This housing carries a turning obstacle sensor on a quadcopter's back, and the user must be able to pull it off by hand. From the turning axis, z up from the seat and y aft, the seat's pocket is 32.3 mm wide at its floor and runs there from y −25.2 to 21.7; ABS keepers with inner faces at x ±16.15 and lower edges at z −4.6 are there to catch under, through windows from y −7.4 to 4. The housing guides a 5 mm spindle above a gear wheel whose top is at z 10.4 and whose collar, 7 mm across, reaches z 10.8, clears a pinion at y −9.6 that reaches z 11, takes a floor and a circuit board on screws of 1.4 mm at (±7, 9.5) and (0, −17), in posts that end at z 4.9, stays below the rim of a hollow turning neck at z 12.8 and, inside the neck, below its stop lug, which sweeps from 5.2 to 7.8 mm in radius at z 13.9, and its hub, nearer the axis, at z 14.5, and stops a loose ring of 7.5 mm bore, its 24° tab 7.8 mm in radius, 29° to either side of aft. Build 50,000 a year.

Hooks, bearing and stops can all be moulded in one ABS cover, so nothing is bought for them. The housing is 32 × 46.5 mm and 12.5 high, with 1.2 mm walls, and is painted.

Each side wall runs down into a spring tab 11 mm wide. Slits 5.2 mm high beside it give it 11.2 mm of length to its barb's crest, so that a catch of 0.8 mm strains it by 1.5 × 1.2 × 0.8 / 11.2² = 1.1%, which ABS stands. The barbs' faces lie at 30° to the pull. 60° would be too steep: ABS slides on ABS with a friction of 0.5 to 0.6, and from 1 / tan 60° = 0.58 such a face locks. Even at 0.5 the two tabs would hold to 200 N or more, and the user couldn't pull the housing off by hand. At 30°, a tab takes 2200 × 11 × 1.2³ × 0.8 / (4 × 11.2³) = 6 N to bend, so at a friction of 0.6 the two let go at 2 × 6 × (0.6 + 0.58) / (1 − 0.6 × 0.58) = 22 N, a firm pull. The tabs' tips reach 4 mm below the keepers' edges, which leaves room for a lead-in at 27° to the push. Two ribs above each tab give the fingers a grip.

The spindle turns slowly under a light load, so a plain moulded bush 3.4 mm long will do. Two posts on the roof stop the ring. Under the roof, three posts take the screws, and a shallow well over the pinion leaves room for the mark of its gate.

The model, in CadQuery:

```python
"""Turret base. x and y count from the turning axis, y aft; z counts from the aircraft's feet, so the seat is at z = 65.8."""

from math import cos, radians, sin, tan
import cadquery as cq


def both(*points):
    """The points, each with its mirror image on the right side."""
    return [(side * p[0], *p[1:]) for p in points for side in SIDES]


SIDES = (1, -1)  # left, right
WALL = 1.2
DRAFT, LEAD_IN = 1.5, 0.3
SHUT_OFF = 3  # edges along which a mould's halves shut on each other lean so much
COVE = WALL / 2
SMALL_PILOT = 1.1
SMALL_BOSS = 3.3
TURRET_Z = 65.8
BASE_HALF, BASE_FRONT, BASE_BACK, BASE_CORNER, BASE_BAND, BASE_TOP, BASE_SLOPE = 16, -25, 21.5, 8, 72, 78.3, 32
TAB, SLIT = (-7.2, 3.8), (1.6, 5.2)  # the spring tabs from and to, and the slits beside them
HOOK, HOOK_Z, HOOK_FACE = 0.95, 61.2, 30  # their barbs catch 0.8, on faces at 30 degrees to the pull, which a firm pull overcomes
GRIP_RIBS = (73.8, 76.3)
MODULE = 0.4
PINION_TEETH = 12
WHEEL_TEETH = 36
WHEEL_Z = 74.2
WHEEL_FACE = 2
GATE_WELL = (4, 0.25)  # in the base's roof, for the vestige of the pinion's gate
PINION_AT = (0, -MODULE * (PINION_TEETH + WHEEL_TEETH) / 2)
SPINDLE_D = 5
BUSH_TOP = 80.2
TURRET_BOARD_Z = 69.9
TURRET_SCREWS = both((7, 9.5)) + [(0, -17)]
TURRET_RANGE = 185
STOP_LUG = 24
STOP_R = (5.2, 7.8)
RING_SWING = TURRET_RANGE - 180 + STOP_LUG
BOARD = 0.8


def level(z):
    return cq.Workplane("XY", origin=(0, 0, z))


def sector(z, inner, outer, start, end):
    """A piece of a ring, between two angles."""
    def at(radius, angle):
        return radius * cos(radians(angle)), radius * sin(radians(angle))

    middle = (start + end) / 2
    return (
        level(z)
        .moveTo(*at(inner, start))
        .threePointArc(at(inner, middle), at(inner, end))
        .lineTo(*at(outer, end))
        .threePointArc(at(outer, middle), at(outer, start))
        .close()
    )


def post(places, d, start, end, draft):
    """Round bosses or holes, d across at the start."""
    length = abs(end - start)
    way = cq.Vector(0, 0, 1 if end > start else -1)
    cone = cq.Solid.makeCone(d / 2, d / 2 - length * tan(radians(draft)), length, cq.Vector(0, 0, start), way)
    return cq.Workplane("XY").pushPoints(places).eachpoint(lambda loc: cone.moved(loc))


AXIS = [(0, 0)]


def base_plan(z, inset=0.0):
    r, back, corner = BASE_HALF - inset, BASE_BACK - inset, BASE_CORNER - inset
    waist = BASE_FRONT + BASE_HALF
    return (
        level(z)
        .moveTo(-r, waist)
        .threePointArc((0, BASE_FRONT + inset), (r, waist))
        .lineTo(r, back - corner)
        .tangentArcPoint((r - corner, back), relative=False)
        .lineTo(corner - r, back)
        .tangentArcPoint((-r, back - corner), relative=False)
        .close()
    )


def turret_hook(side):
    ramp, outer, tip = HOOK_Z + 0.14, BASE_HALF, HOOK_Z - 4
    barb = ramp - (HOOK - 0.05) / tan(radians(HOOK_FACE))
    profile = [(outer - WALL, TURRET_Z), (outer, TURRET_Z), (outer + 0.05, ramp), (outer + HOOK, barb), (outer + HOOK, barb - 0.4), (outer - 0.15, tip), (outer - WALL + 0.1, tip)]
    narrowing = (TURRET_Z - tip) * tan(radians(SHUT_OFF))
    tab = (
        cq.Workplane("YZ")
        .polyline([(TAB[0], TURRET_Z), (TAB[1], TURRET_Z), (TAB[1] - narrowing, tip), (TAB[0] + narrowing, tip)])
        .close()
        .extrude(outer + 2, both=True)
    )
    return cq.Workplane("XZ").polyline([(side * x, z) for x, z in profile]).close().extrude(10, both=True).intersect(tab)


lean, roof = (BASE_BAND - TURRET_Z) * tan(radians(DRAFT)), BASE_TOP - WALL
base = (
    base_plan(TURRET_Z)
    .extrude(BASE_BAND - TURRET_Z, taper=DRAFT)
    .union(base_plan(BASE_BAND, lean).extrude(BASE_TOP - BASE_BAND, taper=BASE_SLOPE))
    .faces(">Z")
    .edges()
    .fillet(0.6)
)

rib = cq.Sketch().rect(1.2 + 0.65, TAB[1] - TAB[0] - 0.2).vertices().fillet(0.5)
for side in SIDES:
    for z in GRIP_RIBS:
        x = BASE_HALF - lean - (z - BASE_BAND) * tan(radians(BASE_SLOPE))
        middle = (side * (x + (0.65 - 1.2) / 2), (TAB[0] + TAB[1] - 1) / 2, z - 1.1)
        base = base.union(cq.Workplane("XY", origin=middle).placeSketch(rib).extrude(1.1 + 0.45, taper=8))

# The hollow, whose roof meets its walls in a radius
band = BASE_BAND - 0.35
base = base.cut(base_plan(TURRET_Z, WALL).extrude(band - TURRET_Z, taper=DRAFT))
base = base.cut(
    base_plan(band, WALL + (band - TURRET_Z) * tan(radians(DRAFT)))
    .extrude(roof - band, taper=BASE_SLOPE)
    .faces(">Z")
    .edges()
    .fillet(COVE)
)

for side in SIDES:
    base = base.union(turret_hook(side))
for y in (TAB[0] - SLIT[0] / 2, TAB[1] + SLIT[0] / 2):
    base = base.cut(level(TURRET_Z).center(0, y).rect(40, SLIT[0]).extrude(SLIT[1], taper=SHUT_OFF))

# The well over the pinion, the stop ring's two posts, the spindle's bush, and posts for board and floor
base = base.cut(post([PINION_AT], GATE_WELL[0], roof, roof + GATE_WELL[1], 30))
for side in SIDES:
    face = 90 + side * (RING_SWING + STOP_LUG / 2)
    base = base.union(sector(BASE_TOP - 0.3, *STOP_R, *sorted((face, face + side * STOP_LUG))).extrude(0.3 + 1.1))
bush_z = WHEEL_Z + WHEEL_FACE + 0.6
base = (
    base.union(level(bush_z).circle((SPINDLE_D + 2.2) / 2).extrude(BUSH_TOP - bush_z))
    .cut(post(AXIS, SPINDLE_D + 0.32, WHEEL_Z, BUSH_TOP, 0.7))
    .cut(post(AXIS, SPINDLE_D + 0.25 + 2 * LEAD_IN, bush_z, bush_z + LEAD_IN + 0.1, 45))
    .union(post(TURRET_SCREWS, SMALL_BOSS + 0.2, roof + 0.3, TURRET_BOARD_Z + BOARD, 1))
    .cut(post(TURRET_SCREWS, SMALL_PILOT + 0.08, TURRET_BOARD_Z, roof - 1.4, 0.7))
)

result = base
```
